- The forearm of a toy robot: a straight link between elbow and wrist, whose cross-screw axes are 33 mm apart.
- At each end is a plastic knuckle with a socket tapped M4 x 0.7. The socket runs from 7 mm to 2.1 mm from that knuckle's axis, and its thread crests leave about 3.3 mm.
- A 4 mm screw crosses each knuckle on its axis. The link must not touch it.
- A child fits both knuckles by hand, without tools. They must not rock, and the hand must stay where it is turned about the forearm.
- The arm's joints slip at about 0.05 N m, but only about their own axes. Across these, or at the end of a joint's travel, the link takes a child's whole push, say 20 N at the wrist.
- It is visible and handled, so no burrs or sharp ends.
- 100,000 a year.

A plain rod with a thread at each end does the whole job. It is 28 mm long, so with 4.5 mm in each socket each tip stands 2.5 mm from its knuckle's axis and 0.5 mm short of the cross screw. Only friction keeps it there: the hand moves along by 0.7 mm a turn, so 0.7 of a turn inward brings the tip against the screw. Half a turn either way reaches every pose, but the rod as drawn doesn't allow it. Inward that leaves only 0.15 mm, a fifth of a turn. Outward only about 0.3 mm of plain shank still wedges, which is too little to grip all round, so the knuckle may rock. The rod must become 27 mm long, with 2.6 mm of thread at each end. Each tip then stands 1 mm short of the cross screw, and 1.4 mm of plain shank enters each socket. The kit's instructions must say to screw each knuckle on for two turns after the thread has vanished, and to turn the hand at most half a turn either way from there. Inward that leaves 0.65 mm, and outward 1.05 mm of plain shank stays in the socket.

The shank is 3.55 mm, the pitch diameter of M4. That is the right blank for rolling the thread, so one wire size gives both shank and thread. It is also 0.25 mm larger than the socket's crests. I thread only 3.5 mm of the 4.5 mm that goes into each socket. Most of the last millimetre, which is plain shank, wedges in the plastic, which stops rocking and holds the hand's turn.

Strength suffices. Where a joint slips, 50 N mm on the thread's 3.1 mm core is about 17 MPa. Where none does, 20 N at the wrist acts 27 mm from the elbow's thread: 540 N mm, or about 185 MPa. C10C yields at about 250 MPa, so the rod stays straight up to some 27 N; a harder push may bend it.

C10C wire is soft enough to roll cleanly. Rods are cut on a header, chamfered by 0.45 mm to start by hand, and thread-rolled at both ends, with no swarf. Nickel plating covers the cut ends.

The part in FreeCAD (millimetres):

```python
"""Forearm rod."""

import FreeCAD as App
import Part
from FreeCAD import Vector

THREAD = 4
TIP_CHAMFER = 0.45
ROD_D = 3.55
ROD_THREAD = 3.5
FOREARM_ROD = 28
length = FOREARM_ROD

pin = Part.makeCylinder(ROD_D / 2, length)
threads = [
    Part.makeCylinder(THREAD / 2, ROD_THREAD, Vector(0, 0, z))
    for z in (0, length - ROD_THREAD)
]
pin = pin.multiFuse(threads).removeSplitter()

ends = [
    e for e in pin.Edges
    if e.CenterOfMass.z < 0.01 or e.CenterOfMass.z > length - 0.01
]
pin = pin.makeChamfer(TIP_CHAMFER, ends)

result = pin
Part.show(result)
```
